- Bulkhead in the middle of a drone's battery cage. It holds two battery connectors back to back.
- Datum: centre of the bay's cross-section, x across, y up.
- Above and below: two laminate decks 44 apart, with M2.5 clearance holes at x = ±31 on the block's mid-plane.
- At the sides: rails whose inner faces stand at x = ±38.
- Connectors: one on each face, 5 mm between them. Each has ears 68 wide and 22 high, and hangs on two shoulder screws with 4 mm of M3 thread, at (28.5, 5.5) and (-28.5, -5.5) as seen from its own side. Between the ears they need no support.
- Load: a pack pushed home by hand, 100 N on one face.
- Outdoors, damp. One per aircraft, 400 a year.

The connectors face opposite ways, so seen from one side their screws fall on four different points, (±28.5, ±5.5). All four are M3 through threads, and no screw meets another in the 5 mm thickness.

I mill the block from 6061 plate, 70 by 44 by 5, which fits between the rails and spaces the decks. M2.5 threads enter its top and bottom edges at x = ±31, 7.5 deep, with 1.25 mm of metal either side of them.

Since only the ears need backing, a window of 46 by 34 takes out 21 g. That leaves two uprights 12 wide. With 50 N at the middle of each, and a 3 mm hole taken off the section, bending is 550 N mm / 37 mm³ = 15 MPa. The window's 4 mm corners suit an ordinary cutter.

The model, in build123d:

```python
"""Contact block. Lies in its xy plane, x across the bay and y up."""

from build123d import *

PITCH = {2.5: 0.45, 3: 0.5}
TAP_DEPTH, TAP_RUN_OUT = 7.5, 1.5  # blind threads, and the drilled hole beyond them
BAY_H = 44
BLOCK_T, BLOCK_W, BLOCK_SCREW_Y, BLOCK_WINDOW = 5, 70, 31, (46, 34, 4)
CONTACT_SCREWS = [(28.5, 5.5), (-28.5, -5.5)]
DOWN = (Align.CENTER, Align.CENTER, Align.MAX)
CUT = Mode.SUBTRACT


def both(values):
    return [s * v for v in values for s in (1, -1)]


def blind_thread(size, depth=TAP_DEPTH, run_out=TAP_RUN_OUT):
    """What drill and tap take out below z = 0."""
    with BuildPart() as hole:
        Cylinder(size / 2, depth, align=DOWN)
        Cylinder((size - PITCH[size]) / 2, depth + run_out, align=DOWN)
    return hole.part


CONTACT_HOLES = [(s * y, z) for y, z in CONTACT_SCREWS for s in (1, -1)]

hole = blind_thread(2.5)
with BuildPart() as block:
    with BuildSketch():
        RectangleRounded(BLOCK_W, BAY_H, 1.5)
        RectangleRounded(*BLOCK_WINDOW, mode=CUT)
        with Locations(*CONTACT_HOLES):
            Circle(3 / 2, mode=CUT)
    extrude(amount=BLOCK_T / 2, both=True)
    with Locations(*[Pos(x, s * BAY_H / 2, 0) * Rot(-s * 90, 0, 0) for x in both([BLOCK_SCREW_Y]) for s in (1, -1)]):
        add(hole, mode=CUT)

result = block.part
```
